- Outer cover of a mower's drive wheel: hides the axle nut and its fixings, and gives the wheel its face.
- Datum: wheel axis, middle of the tread; z outboard.
- Rim: a dish of radius 62 with its floor at z 13; from there the face rises to z 20.5 at radius 68 and z 22.5 at radius 100. Four 3.2 mm holes in the floor on radius 46, open to the back.
- The M8 nut must be reached with the cover on; its washer is Ø21 and the shaft ends at z 23. A soft cap, Ø27, closes that opening.
- Two marks, 17 x 6 x 1.3 with 2 mm corners, are bonded on at radius 62, opposite each other.
- Room: z 35; beyond radius 88 a fixed panel passes at z 29.
- Sun, rain, stones.
- 60,000 a year.

Sun and stones point to ASA, and the volume to a mould. The cover is a hollow cross with 2 mm walls, 168 mm from tip to tip. That keeps it inside radius 88, where the fixed panel begins.

One bar stands at z 29.5 and the arms across it at z 26. A thin disc between them closes the dish. The underside follows the rim's face with a 0.2 mm gap, so the arms can run out over the rim without rocking on it.

Four bosses reach down to the dish's floor and take 2.9 mm screws from behind, so none shows outside. The 27 mm opening in the middle lets a socket and the washer through; a short collar behind it gives the cap 3 mm to grip. The marks lie in pockets 0.7 mm deep with 0.1 mm of play all round, which place them for bonding.

The part in build123d (millimetres):

```python
"""Wheel cross."""

import math
from functools import cache
from build123d import *

TYRE_W = 45
SLIGHT = 0.6
SMALL = dict(clear=3.2, pilot=2.4, boss=6.2)  # ST2.9 thread-forming screw
TYRE_IN = 104
RING_R = 100
DISH_R = 62
DISH_Z = 13
TYRE_LIP = 3.5
CROSS_R = 84
CROSS_SCREW_R = 46
REFLECTOR_R = 62
REFLECTOR = (17, 6)
HUB_CAP_D = 27
CROSS_TOPS = (29.5, 26)  # the bar, and the arms across it
SIDE = Plane(origin=(0, 0, 0), x_dir=(1, 0, 0), z_dir=(0, -1, 0))  # u = x, v = z, level = -y


def slope(degrees):
    return math.tan(math.radians(degrees))


def whole(half):
    """A closed plan outline from its left half."""
    return [*half, *((u, -v, r) for u, v, r in half[::-1] if v)]


def oblong(length, width, r, u=0, v=0):
    return [(u + a * length / 2, v + b * width / 2, r) for a, b in ((-1, -1), (1, -1), (1, 1), (-1, 1))]


def corners(points):
    """Each corner with its radius and the directions in which the outline arrives and leaves."""
    spots = [Vector(u, v) for u, v, _ in points]
    return [(p, points[k][2], (p - spots[k - 1]).normalized(), (spots[(k + 1) % len(spots)] - p).normalized()) for k, p in enumerate(spots)]


def grown(points, by):
    """The outline moved outward (inward if negative)."""
    way = math.copysign(1, sum(a[0] * b[1] - b[0] * a[1] for a, b in zip(points, [*points[1:], points[0]])))
    out = []
    for p, r, a, b in corners(points):
        q = p + Vector(a.Y + b.Y, -a.X - b.X) * (way * by / (1 + a.dot(b)))
        out.append((q.X, q.Y, r and max(r + by * math.copysign(1, way * a.cross(b).Z), 0.4)))
    return out


def outline(points, level=0, plane=Plane.XY):
    """A closed wire through the corners, each rounded by its radius."""
    runs = []
    for p, r, a, b in corners(points):
        half = math.radians(a.get_angle(b)) / 2
        runs.append([p - a * r * math.tan(half), p + (b - a).normalized() * r * (1 / math.cos(half) - 1), p + b * r * math.tan(half)] if r else [p])
    runs = [[plane.from_local_coords((p.X, p.Y, level)) for p in run] for run in runs]
    edges = []
    for run, after in zip(runs, [*runs[1:], runs[0]]):
        if len(run) > 1:
            edges.append(Edge.make_three_point_arc(*run))
        edges.append(Edge.make_line(run[-1], after[0]))
    return Wire(edges)


def stack(levels, plane=Plane.XY):
    """A solid ruled through (level, outline) pairs."""
    return Solid.make_loft([outline(points, level, plane) for level, points in levels], ruled=True)


def prism(points, start, end, plane=Plane.XY, draft=0):
    """The outline at start, drawn to end, narrowing by the draft on its way."""
    if draft:
        return stack([(start, points), (end, grown(points, -abs(end - start) * slope(draft)))], plane)
    return Solid.extrude(Face(outline(points, start, plane)), plane.z_dir * (end - start))


def peg(u, v, start, end, d, draft=SLIGHT, plane=Plane.XY):
    """A round boss or core pin, d across at start and narrowing by the draft toward end."""
    length = abs(end - start)
    base = Plane(plane.from_local_coords((u, v, start)), x_dir=plane.x_dir, z_dir=plane.z_dir * math.copysign(1, end - start))
    return Solid.make_cone(d / 2, d / 2 - length * slope(draft), length, base) if draft else Solid.make_cylinder(d / 2, length, base)


def section(points):
    """A half section (radius, z, corner radius) to be revolved about z."""
    return Face(outline([(*p, 0)[:3] for p in points], 0, SIDE))


def rim_face():
    """The rim's outboard surface from the barrel to the dish, as (radius, z)."""
    side = TYRE_W / 2
    return [(TYRE_IN, side - TYRE_LIP), (RING_R - 0.1, side - TYRE_LIP), (RING_R - 0.3, side), (DISH_R + 6, side - 2), (DISH_R, DISH_Z)]


@cache
def cross(depth):
    """The wheel cover as one body: a bar, two lower arms across it, and the disc behind them."""
    bar = whole([(-CROSS_R, 16.5, 5), (0, 22, 200), (CROSS_R, 16.5, 5)])
    arms = [(v, u, r) for u, v, r in whole([(-CROSS_R, 17, 5), (0, 27, 40), (CROSS_R, 17, 5)])]
    bodies = [stack([(5, grown(plan, 0.5 - depth)), (top - 1.5 - 0.6 * depth, grown(plan, -depth)), (top - depth, grown(plan, -1.5 - 0.6 * depth))]) for plan, top in zip((bar, arms), CROSS_TOPS)]
    return bodies[0] + bodies[1] + peg(0, 0, 5, DISH_Z + 2.2 - depth, 2 * DISH_R - 1 + 6 * (depth > 0), 0)


def rim_room(by=0):
    return Solid.revolve(section([(0, -20), (TYRE_IN, -20), *((r - 0.2 - by, z + 0.2 + by) for r, z in rim_face()[2:]), (0, DISH_Z + 0.2 + by)]), 360, Axis.Z)


top = CROSS_TOPS[0]
posts = [(CROSS_SCREW_R * a, CROSS_SCREW_R * b, CROSS_TOPS[abs(b)] - 2) for a, b in ((1, 0), (-1, 0), (0, 1), (0, -1))]
with BuildPart() as cover:
    add(cross(0))
    add([cross(2), rim_room()], mode=Mode.SUBTRACT)
    add([peg(x, y, DISH_Z, z, SMALL["boss"] - 0.4, -SLIGHT) for x, y, z in posts])  # bosses
    add([peg(x, y, DISH_Z, z + 0.4, SMALL["pilot"], SLIGHT) for x, y, z in posts], mode=Mode.SUBTRACT)
    add(peg(0, 0, top - 2, top - 3, HUB_CAP_D + 3.6, 0))
    add(peg(0, 0, top - 3, top, HUB_CAP_D, 0), mode=Mode.SUBTRACT)
    add([prism(oblong(REFLECTOR[0] + 0.2, REFLECTOR[1] + 0.2, 2.1, x), top - 0.7, top + 1) for x in (REFLECTOR_R, -REFLECTOR_R)], mode=Mode.SUBTRACT)

result = cover.part
```
